The beam is the backbone of a lifting carriage that hangs on a chain at its middle. Measure x from the chain, y from the line of the arm pivots (positive towards the bay), z from the lower ends of the pivot hubs.

Welded to it:
- two upright hubs, 40 mm diameter and 58 mm long, at x = -295 and +295, y = 0
- an upright post of 25 mm diameter at x = +50, y = 0
- end plates with inner faces at x = -436 and +436
- a chain lug, 60 mm wide about x = -40, whose top face is at z = 3.5, under the beam

Room: a wall at y = +32, whose window edges are folded out to y = +29.4, the lug's upright at y = -55, and moving screw heads above z = 45.

Loads: 1.83 kN down at one hub and 0.62 kN at the other, both acting up to 82 mm out towards the bay. An end plate can feed in 450 N m. Damp hall. 60 pieces a year.

Everything hangs on this part, and the space is flat and wide, so I use rectangular tube 60 x 40 x 3 in S355, laid flat and sawn to 872 mm. Resting on the lug at z = 3.5, it tops out at 43.5, just under the moving screw heads. It lies 3 mm off the pivot line, away from the wall, and keeps 5 mm to it, but only 2.4 mm to the folded window edges, which it passes as it lifts. So it must be straight within 1 mm after welding.

The hubs and the post pass right through the tube and are welded at both faces, so their moments enter top and bottom walls as a couple. Their seats are milled 0.2 mm over size: 40.2 and 25.2 mm.

End plates, hubs and post shut the tube airtight, and without a vent the last weld can blow out. So a 4 mm hole is drilled before welding, at mid-height in the side away from the wall, at x = +150. It is sealed afterwards against the damp.

At the chain the moment is at most 1.83 kN x 295 mm = 540 N m, about 80 MPa. The weakest section is across a hub seat. With 450 N m from the end plate, and the hub's own metal left out, it sees about 170 MPa, half the yield. The closed section also takes the twist from loads that act out towards the bay.

CAD program (CadQuery, mm):

```python
"""Carrier beam.

Z runs along the beam and is the brief's x. X is the brief's y plus 3, and Y is the brief's z less 23.5:
the origin is in the middle of the tube.
"""

import math
import cadquery as cq

MID_X = 690
WELD_PLAY = 0.2
VENT, VENT_X = 4, 150  # lets the hot air out while the tube is welded shut, and is sealed afterwards
PIVOT_Y, ARM_OFF = 116, 295
ARM_X = (MID_X - ARM_OFF, MID_X + ARM_OFF)
CARRIER_W = 60
CARRIER_H = 40
CARRIER_WALL = 3
CARRIER_R = 6
CARRIER_Y = 113
CARRIER_OFF = 436
SWING = 90
CYLINDER_STROKE = 80
CYLINDER_L = 305
LEVER_L = CYLINDER_STROKE / 2 / math.sin(math.radians(SWING / 2))
LEVER_ANGLE = 90 + SWING / 2  # between a lifting arm and the lever by which its air cylinder swings it
HUB_D = 40
TAIL_POST_D = 25
LEVER_DIR = (math.cos(math.radians(180 + LEVER_ANGLE)), math.sin(math.radians(180 + LEVER_ANGLE)))
EYE_AT = (ARM_X[0] + LEVER_L * LEVER_DIR[0], PIVOT_Y + LEVER_L * LEVER_DIR[1])
TAIL_X = EYE_AT[0] + CYLINDER_L


def rounded_bar(w, h, r):
    return cq.Workplane("XY").box(w, h, 2 * CARRIER_OFF).edges("|Z").fillet(r)


hubs = (
    cq.Workplane("XZ")
    .pushPoints([(PIVOT_Y - CARRIER_Y, x - MID_X) for x in ARM_X])
    .circle((HUB_D + WELD_PLAY) / 2)
    .extrude(CARRIER_H, both=True)
)
tail_post = (
    cq.Workplane("XZ")
    .center(PIVOT_Y - CARRIER_Y, TAIL_X - MID_X)
    .circle((TAIL_POST_D + WELD_PLAY) / 2)
    .extrude(CARRIER_H, both=True)
)
# in the side away from the wall
vent = (
    cq.Workplane("YZ", origin=(-CARRIER_W / 2, 0, VENT_X))
    .circle(VENT / 2)
    .extrude(CARRIER_WALL, both=True)
)

result = (
    rounded_bar(CARRIER_W, CARRIER_H, CARRIER_R)
    .cut(rounded_bar(CARRIER_W - 2 * CARRIER_WALL, CARRIER_H - 2 * CARRIER_WALL, CARRIER_R - CARRIER_WALL))
    .cut(hubs)
    .cut(tail_post)
    .cut(vent)
)
```
